Two rails run the length of a packaging machine's welded frame and carry its conveyor. Distances are from the rail's discharge end.

- Fits between two end tubes 2,820 mm apart, and is welded to them.
- Rests on cross tubes centred at 610, 1,410 and 2,120 mm.
- Its top must lie 50 mm above those cross tubes, level with the end tubes.
- Upright stands, 10 mm thick, are welded along the middle of the top at 860, 1,930 and 2,512 mm. Each brings up to 700 N down. One of the two rails also carries a drive stand at 260 mm, pushed lengthwise with up to 950 N.
- Sag under a stand: 0.2 mm at most, because tools above are set to the conveyor.
- Sheet decks and tray slides are welded to its sides.
- The area is wiped with alcohol and collects resin dust.
- 50 rails a year.

Stiffness decides this rail, not strength. The worst stand sits 250 mm into the 800 mm span between the first two cross tubes, where 700 N gives 700 × 250 × 550 / 800 = 120 Nm.

A 50 × 50 × 5 square tube in 304 has about 11,400 mm³ of section modulus, so the stress is only 11 MPa. The sag is about 0.1 mm, half of what is allowed. Flat sides take the decks and slides without brackets, and the closed section has no open channel for dust. Stainless needs no paint that alcohol could lift.

The tube is sawn square to 2,820 mm and gets no holes: everything that meets it is welded, so its position is settled in the frame's jig.

The part in FreeCAD (millimetres):

```python
"""Bed rail."""

import FreeCAD as App
import Part
from FreeCAD import Vector

TUBE, WALL, TUBE_R = 50, 5, 7
LENGTH = 2920
LONG = LENGTH - 2 * TUBE


def rounded_bar(length, size, radius):
    """Square bar along Y with rounded long edges, centred on the origin."""
    bar = Part.makeBox(size, length, size, Vector(-size / 2, -length / 2, -size / 2))
    long_edges = [e for e in bar.Edges if abs(e.CenterOfMass.y) < 0.001]
    return bar.makeFillet(radius, long_edges)


def tube(length, size=TUBE, wall=WALL, radius=TUBE_R):
    """Square hollow section, centred on the origin."""
    outer = rounded_bar(length, size, radius)
    inner = rounded_bar(length, size - 2 * wall, radius - wall)
    return outer.cut(inner)


def make_bed_rail():
    return tube(LONG)


result = make_bed_rail()
Part.show(result)
```
